Two electric actuators raise a mower's cutting deck. The tail of each is pinned between a pair of upright lugs; design the lug. All sizes are from the pin's centre.

- The pin is 9.9 mm in diameter and must line up through both lugs.
- The lug is welded to a steel seat whose flat top lies 38 mm below, from 45 mm in front to 3 mm behind.
- The actuator's gear case is wider than the pair. It starts 13 mm in front, hangs 19 mm below the actuator's axis, and tilts between 1 and 7 degrees nose up.
- The actuator pushes with 1,500 N, shared by the two lugs, and drives them rearward.
- It works outdoors, in wet grass and dust.
- Four per machine make 1,200 a year.

The thrust tries to tip the lug backwards off its seat, so the foot should be long, but the seat ends just behind the pin. The foot therefore reaches forward: a low toe runs under the gear case to 40 mm in front and gives a 41 mm weld line. Its top slopes down from 21 to 31 mm below the pin, which keeps it clear of the case at every tilt.

A flat profile like this is laser cut from 6 mm S235. The weakest section is where the upright meets the toe, 19 mm wide and 21 mm below the pin. There 750 × 21 / (6 × 19² / 6) = 44 MPa.

The eye has a radius of 11 mm, which stays 2 mm behind the case. Its 10 mm hole is reamed in line with its partner after welding, since the weld would pull finished holes apart. A hole cut at its finished size would leave the reamer nothing to cut, so the laser cuts it at 9 mm; after welding, a 9.8 mm drill goes through both lugs ahead of the reamer.

The model, in FreeCAD:

```python
"""Actuator lug. Its eye lies at the origin, and its toe reaches under the actuator's gear case."""

import FreeCAD as App
import Part
from FreeCAD import Vector

LINK = 6
RAIL = (60, 20, 3)
TAIL_PIN = (-92, 364)
LASER_HOLE = 9  # drilled 9.8 and reamed 10 in line with its partner after welding
SEAT_AT = (-113, 316)

foot, eye = SEAT_AT[1] + RAIL[1] / 2 - TAIL_PIN[1], 11
sides = Part.makePolygon([
    Vector(x, y, 0)
    for x, y in [(-eye, 0), (-eye, foot + 17), (-40, foot + 7), (-40, foot), (1, foot), (eye, foot + 24), (eye, 0)]
])
crown = Part.Arc(Vector(eye, 0, 0), Vector(0, eye, 0), Vector(-eye, 0, 0)).toShape()
part = Part.Face(Part.Wire(sides.Edges + [crown])).extrude(Vector(0, 0, LINK))
part = part.cut(Part.makeCylinder(LASER_HOLE / 2, LINK + 2, Vector(0, 0, -1)))

result = part
Part.show(result)
```
